Under each arm of a toy robot a short member carries a light outer guard, about 10 g with the member itself. Taking the axis of a crosswise pin near its rear end as the datum, that pin joins it to a hanging block whose face lies 5 mm beside its centre line and reaches 9.8 mm in, while the guard's two eyes bear on its underside, 5 mm below the centre line, and are pinned from below 10 and 40 mm further forward, 4.6 mm deep. Pins are 7.88 mm across and take about 55 N to push in, the robot can drive the guard against furniture with 8 N, other builds use more holes on the same 10 mm grid and push a piece with a 7.8 mm hole, 10 mm deep, onto the front end, and 40,000 are made a year.

Only one pin holds this rod to the arm, so that pin's friction must keep it level. About 55 N at a radius of 3.9 mm gives some 0.21 N m, while the guard's weight asks for about 0.003 N m. An upward knock of 8 N at the front eye makes 0.32 N m, so the rod turns on its pin, and the child turns it back.

The rod is ABS, 10 mm square and 50 mm long. It has crosswise holes at 0 and 30 mm and vertical ones at 10, 20 and 40 mm. The holes at 0, 10 and 40 mm do the work here; the other two keep the grid for other builds.

The front end carries a moulded peg 9.6 mm long, which fills a 10 mm deep hole almost completely. It is cored to 5.6 mm so that its wall matches the rod's. Injection moulding holds the fit, with the parting through the middle of the vertical holes.

CAD program (CadQuery, mm):

```python
"""Forearm rod. The origin is the middle of its 50 mm body, with x forward and z up; the rear crosswise pin, from which the brief measures, is at x = -20."""

import math
import cadquery as cq

PITCH = 10  # hole pitch, and the section of every rod
HALF = PITCH / 2
DRAFT = 1
HOLE_D = 7.8  # straight land of every hole
HOLE_MOUTH = 7.94  # the hole flares to each face
STEP_D, STEP_DEPTH = 8.7, 0.6  # in each mouth, for the collar of a pin
HOLE_LAND = 5.6
FLARE = HALF - HOLE_LAND / 2  # from the face to the land
RIB = 1.1  # wall left beside holes and pockets
POCKET_DEPTH, POCKET_DRAFT = 2.8, 2
CRADLE_DEPTH = 2.2  # pocket between a hole and a cross hole
PEG_GRIP = 0.05  # a peg has no slit, and is this much larger than its hole
PIN_BORE = 5.6
PIN_ENTRY = 4.8  # a pin goes half way into a hole, so that two can share one
LEAD_IN = 0.4
LENGTH = 5 * PITCH
THROUGH_HOLES = (-10, 0, 20)
CROSS_HOLES = (-20, 10)


def lean(height):
    """How far a drafted wall leans over that height."""
    return height * math.tan(math.radians(DRAFT))


def turned(*points):
    """A solid turned about z from its (radius, z) corners."""
    return cq.Workplane("XZ").polyline(points).close().revolve(360, (0, 0, 0), (0, 1, 0))


MOUTH = [(STEP_D / 2, 0), (STEP_D / 2 - 2 * lean(STEP_DEPTH), STEP_DEPTH), (HOLE_MOUTH / 2, STEP_DEPTH), (HOLE_D / 2, FLARE)]  # radius, depth


def hole():
    """The system's hole through one cell, along z."""
    half = [(0, HALF), *[(r, HALF - depth) for r, depth in MOUTH]]
    return turned(*half, *[(r, -z) for r, z in half[::-1]])


def peg(length):
    """A peg that stands on z = 0, before it is cored. It grips in the first half of a hole, and falls away beyond."""
    r = (HOLE_D + PEG_GRIP) / 2
    tip = r - lean(length - PIN_ENTRY)
    return turned(
        (0, 0), (r + lean(FLARE), 0), (r, FLARE), (r, PIN_ENTRY - LEAD_IN),
        (tip, length - LEAD_IN), (tip - LEAD_IN / 2, length), (0, length),
    )


def peg_core(length, floor):
    return turned((0, length), (PIN_BORE / 2, length), (PIN_BORE / 2 - lean(length - floor), floor), (0, floor))


def pockets(neighbour):
    """What lightens both faces of a rod between a through hole at the origin and the next cell along x."""
    edge = HALF - RIB
    face = cq.Workplane("XY", origin=(0, 0, HALF))
    if neighbour == "Y":
        tube = turned((0, HALF), (HALF - 0.05, HALF), (HALF + 0.3, 0), (0, 0))
        cross_tube = cq.Workplane("XZ", origin=(PITCH, HALF, 0)).circle(HALF - 0.1).extrude(PITCH)
        pocket = (
            face.center(5.7, 0)
            .rect(5.4, 2 * edge)
            .extrude(-CRADLE_DEPTH, taper=POCKET_DRAFT)
            .cut(tube)
            .cut(cross_tube)
        )
    else:
        pocket = (
            face.polyline([(3.3, edge), (HALF, 1.6), (6.7, edge)])
            .close()
            .extrude(-POCKET_DEPTH, taper=POCKET_DRAFT)
            .mirror("XZ", union=True)
        )
    return pocket.mirror("XY", union=True)


# A rod, parted at z = 0
rod = cq.Workplane("XY").rect(LENGTH, PITCH).extrude(HALF, taper=DRAFT).mirror("XY", union=True)

# Peg in the front end
stud = peg(2 * PIN_ENTRY).rotate((0, 0, 0), (0, 1, 0), 90).translate((LENGTH / 2 - 0.1, 0, 0))
core = peg_core(2 * PIN_ENTRY, 0.4).rotate((0, 0, 0), (0, 1, 0), 90).translate((LENGTH / 2, 0, 0))
rod = rod.union(stud).cut(core)

through = hole()
for x in THROUGH_HOLES:
    rod = rod.cut(through.translate((x, 0, 0)))

crosswise = through.rotate((0, 0, 0), (1, 0, 0), 90)
for x in CROSS_HOLES:
    rod = rod.cut(crosswise.translate((x, 0, 0)))

# Pockets: through hole, direction of the next cell, and its kind
for x, angle, neighbour in ((-10, 0, "Z"), (-10, 180, "Y"), (0, 0, "Y"), (20, 180, "Y")):
    rod = rod.cut(pockets(neighbour).rotate((0, 0, 0), (0, 0, 1), angle).translate((x, 0, 0)))

result = rod
```
